Inside a sealed fibre box, this piece clamps a metal port body against a 3 mm ABS wall, and it must hold when the lead outside is pulled with 200 N. The port has an M24 x 1.5 male thread that stands 17 mm in from the wall, through a 24.3 mm hole; two flats along the thread, 11 mm from its axis, match two in the hole and keep the port from turning. The next port's axis is 37.5 mm away, which leaves no room for an open spanner, so a tube key of 35.5 mm outside diameter comes along the axis and tightens to 2 Nm. The yearly need is 140,000, for damp air at -20 to +70 °C.

The key sets the outside. A 32 mm round leaves the tube a wall of 1.75 mm, and two flats 30 mm apart give it something to turn. Six flats inside the same circle would cut away more of the face that bears on the plastic.

At 2 Nm the nut pulls about 2 / (0.2 x 0.024) = 420 N, twice the load on the lead. The ring of ABS under it is about 325 mm², so the pressure is only 1.3 MPa, which slows creep.

The height of 5 mm gives 5 / 1.5 = 3.3 turns of thread. The port's flats cut away about 27% of each turn, so what grips is worth 3.3 x 0.73 = 2.4 turns. That is ample: even 420 + 200 N on about 130 mm² of thread is only 5 MPa in shear. Zinc die casting suits the number and leaves little to machine: the bore and thread are cut in one chucking, and chrome plating guards against damp. The sides have 2° of draft, narrowing away from the wall, which also leads the key on. The edge at that end is chamfered by 0.5 mm.

CAD program (OpenSCAD, mm):

```openscad
// Port nut.

$fn = 96;
eps = 0.01;

DRAFT = 1;
SHANK_D = 24;
BREAK = 0.5;
// tightened to 2 N m with a short tube key, 35.5 across, that takes the two flats
NUT_D = 32;
NUT_FLATS = 30;
NUT_H = 5;

// Half section with a drafted side and a broken top edge; w is the half width at z = 0.
module half_section(w) {
    taper = 2 * DRAFT;
    break_z = NUT_H - BREAK * cos(taper);
    polygon([
        [0, 0],
        [w, 0],
        [w - break_z * tan(taper), break_z],
        [w - NUT_H * tan(taper) - BREAK, NUT_H],
        [0, NUT_H]
    ]);
}

// z = 0 bears on the wall.
module nut_body() {
    intersection() {
        rotate_extrude()
            half_section(NUT_D / 2);

        // the two flats
        rotate([90, 0, 0])
            linear_extrude(height = NUT_D + 2, center = true)
                for (m = [0, 1])
                    mirror([m, 0])
                        half_section(NUT_FLATS / 2);
    }
}

difference() {
    nut_body();
    translate([0, 0, -eps])
        cylinder(d = SHANK_D, h = NUT_H + 2 * eps);
}
```
